A servo motor drives a robot's elbow reducer through this gear, which sits on the motor shaft and reaches deep into the reducer. Measured from the motor's flange, the shaft is 22 mm thick and 55 mm long, with a 6 mm key and an M6 thread in its end. Three 54-tooth gears of module 1 wait with their axes 36 mm from the shaft's, their faces 120 to 131 mm out. The way to them is a 40 mm bore that starts at 51 mm, and a wall closes the space at 147 mm. Torque is 9.6 N m, with peaks of 28.8, at up to 3,750 rpm in grease. Each mesh may have 0.04 mm of backlash, half of it from this gear. Yearly need: 300.

The 36 mm centre distance sets the teeth: 2 × 36 − 54 = 18. They run from 118 to 132 mm, so they cover the mating faces at both ends.

A 36 mm hub holds the shaft. It clears the reducer bore by 2 mm all round and leaves 4.2 mm of steel over the keyway. Beyond the shaft the gear narrows to a 15 mm neck, just under the tooth root, so the hob can run out through the neck's fillet. A 6.6 mm hole runs right through for a long M6 screw into the shaft end. At peak torque the neck sees 16 × 28,800 × 15 / (π × (15⁴ − 6.6⁴)) = 45 MPa in shear.

16MnCr5 is turned, keyed and hobbed soft, then case-hardened for tooth wear over a tough core. The bore and the tooth flanks are ground afterwards, because hardening distorts them. A groove at the bore's end gives the keyway tool its run-out.

CAD program (CadQuery, mm):

```python
"""J3 input gear."""

import math
import cadquery as cq

CLEARANCE = {3: 3.4, 4: 4.5, 5: 5.5, 6: 6.6, 8: 9, 10: 11, 12: 13.5, 16: 17.5}
KEY = {12: (4, 4, 1.8), 14: (5, 5, 2.3), 22: (6, 6, 2.8), 35: (10, 8, 3.3)}  # DIN 6885: width, height, depth in the hub

# AC servo motor 130 frame 400 V 2.5 kW 9.6 N m, 24 V brake, absolute encoder
shaft, shaft_l, end_screw = 22, 55, 6

BACKLASH = 0.02  # off the teeth of each gear, 0.04 a mesh; the flanks are ground to it after hardening, which is no step here
module, teeth, start = 1, 18, 20
hub, hub_to, neck = 36 / 2, 63, 15 / 2
face = (118, 132)
RELIEF, NECK_ROUND = 4, 2.5


def polar(radius, angle):
    return radius * math.cos(math.radians(angle)), radius * math.sin(math.radians(angle))


def gear_outline(sketch, module, teeth, backlash=BACKLASH):
    """Involute teeth of 20 degrees, the first on +x."""
    pitch = module * teeth / 2
    base, root, tip = pitch * math.cos(math.radians(20)), pitch - 1.25 * module, pitch + module
    involute = lambda r: math.degrees(math.sqrt(max(r * r / base ** 2 - 1, 0)) - math.acos(min(base / r, 1)))
    half = lambda r: 90 / teeth - math.degrees(backlash / 2 / pitch) + involute(pitch) - involute(r)
    foot, step = max(base, pitch - module), 360 / teeth
    middle, flare = (foot + tip) / 2, half(foot) + math.degrees(0.15 * module / root)
    sketch = sketch.moveTo(*polar(root, -flare))
    for a in (k * step for k in range(teeth)):
        sketch = (
            sketch.lineTo(*polar(foot, a - half(foot)))
            .threePointArc(polar(middle, a - half(middle)), polar(tip, a - half(tip)))
            .threePointArc(polar(tip, a), polar(tip, a + half(tip)))
            .threePointArc(polar(middle, a + half(middle)), polar(foot, a + half(foot)))
            .lineTo(*polar(root, a + flare))
            .threePointArc(polar(root, a + step / 2), polar(root, a + step - flare))
        )
    return sketch.close()


tip = module * (teeth / 2 + 1)
blank = (
    cq.Workplane("XZ")
    .moveTo(0, start)
    .lineTo(hub - 0.5, start)
    .lineTo(hub, start + 0.5)
    .lineTo(hub, hub_to - 2)
    .lineTo(hub - 2, hub_to)
    .lineTo(neck + NECK_ROUND, hub_to)
    .tangentArcPoint((neck, hub_to + NECK_ROUND), relative=False)
    .lineTo(neck, face[0] - NECK_ROUND)
    .tangentArcPoint((neck + NECK_ROUND, face[0]), relative=False)
    .lineTo(tip, face[1])
    .lineTo(0, face[1])
    .close()
    .revolve(360, (0, 0), (0, 1))
)

# On a neck, the gaps run out through its fillet.
gaps_from = face[0] - NECK_ROUND
gaps = gear_outline(
    cq.Workplane("XY", origin=(0, 0, gaps_from)).circle(module * (teeth + 4) / 2), module, teeth
).extrude(face[1] - gaps_from)

# Seat of the motor shaft, with the groove in which the keyway runs out.
r = shaft / 2
key_width, _, key_depth = KEY[shaft]
groove = r + key_depth + 0.6
bore = (
    cq.Workplane("XZ")
    .polyline([
        (0, start), (r + 0.5, start), (r, start + 0.5), (r, shaft_l - RELIEF),
        (groove, shaft_l - RELIEF), (groove, shaft_l), (0, shaft_l),
    ])
    .close()
    .revolve(360, (0, 0), (0, 1))
)

screw_hole = (
    cq.Workplane("XY", origin=(0, 0, start))
    .circle(CLEARANCE[end_screw] / 2)
    .extrude(face[1] - start)
)

keyway = (
    cq.Workplane("XY", origin=(0, 0, start))
    .rect(r + key_depth, key_width, centered=(False, True))
    .extrude(shaft_l - RELIEF - start)
)

result = blank.cut(gaps).cut(bore).cut(screw_hole).cut(keyway)
```
